Sixteen joint drives in each robot, 1,600 a year, need a shaft that joins a motor's magnet ring to a sun gear and turns at up to 3,800 rpm with 1.2 N m at peak. Measured back from the front face of the first bearing, two 10 × 19 × 5 ball bearings fill 0 to 10 mm, in a fixed tube of Ø22 that ends at 11.5 behind a lip bored Ø16; the magnet ring (bore 26) runs from 4.8 to 22.8 round that tube, and an encoder ring magnet, 20 × 14 × 2.5, must end at 23.8, facing a board at 25.8. The gear's shank is a hexagon 6 mm across flats that enters from the front to 11 mm, behind a Ø12 collar that seats on the first bearing's inner ring at 0, and a fixed-length 2 mm spindle passes through the middle; the drive is closed and greased for life.

Everything lies on one axis, so the shaft is turned from 7075-T6 bar, which keeps the rotor light.

A Ø10 journal carries both bearings. It stops 0.2 mm short of the first one's front face, so that the gear's collar meets the ring and not the shaft. Behind it a Ø12 neck gives the inner ring a shoulder and passes the Ø16 lip. The web starts at 12.5, 1 mm behind the fixed tube, and leads out to a Ø25.97 hub for the magnet ring. The hub holds 10.3 mm of the ring's length; bonded there, 1.2 N m makes only about 0.1 MPa of shear. A rim 0.6 mm high at the back stops the ring in its place.

The rear is bored Ø18 for weight, with a Ø20.04 recess, 2.5 mm deep, for the encoder magnet.

A hexagonal hole, 6.04 across flats, keys the gear and lets the spindle through. It leaves 1.5 mm of wall at its corners under the bearings, where peak torque makes about 8 MPa.

The part in CadQuery (millimetres):

```python
"""Small rotor shaft. z points forward; the first bearing's front face lies at z = -21.7."""

import cadquery as cq

BOND = 0.04

GEAR_BACK = -21.7
WINDING_BACK = -46.5
MAGNET_FACE = -45.5
ROTOR_BEARING = (10, 19, 5)  # 6800
SUN_SHANK = 6
RING_MAGNET = (14, 20, 2.5)

stack, winding, rotor_bore = 14, 22, 26
stack_back = WINDING_BACK + (winding - stack) / 2
edge = 0.3

(journal, _, width), (_, magnet, thick) = ROTOR_BEARING, RING_MAGNET
shoulder, back, hub = GEAR_BACK - 2 * width, stack_back - 2, rotor_bore - 0.03

front = GEAR_BACK - 0.2
recess = shoulder - 5.5
seat = MAGNET_FACE + thick
bore_r, journal_r, hub_r = SUN_SHANK / 2, journal / 2, hub / 2
collar_r, flange_r, magnet_r = journal_r + 1, hub_r + 0.6, (magnet + BOND) / 2

# half section, with lead-ins on the outside corners
profile = [
    (bore_r, front - edge),
    (bore_r + edge, front),
    (journal_r - edge, front),
    (journal_r, front - edge),
    (journal_r, shoulder),
    (collar_r - edge, shoulder),
    (collar_r, shoulder - edge),
    (collar_r, shoulder - 2.5),
    (hub_r - edge, shoulder - 2.5),
    (hub_r, shoulder - 2.5 - edge),
    (hub_r, back),
    (flange_r, back),
    (flange_r, back - 1 + edge),
    (flange_r - edge, back - 1),
    (magnet_r + edge, back - 1),
    (magnet_r, back - 1 + edge),
    (magnet_r, seat),
    (9 + edge, seat),
    (9, seat + edge),
    (9, recess),
    (bore_r + edge, recess),
    (bore_r, recess + edge),
]
shaft = cq.Workplane("XZ").polyline(profile).close().revolve(360, (0, 0, 0), (0, 1, 0))

# keys the sun gear
key = cq.Workplane("XY").polygon(6, SUN_SHANK + BOND, circumscribed=True).extrude(MAGNET_FACE)

result = shaft.cut(key)
```
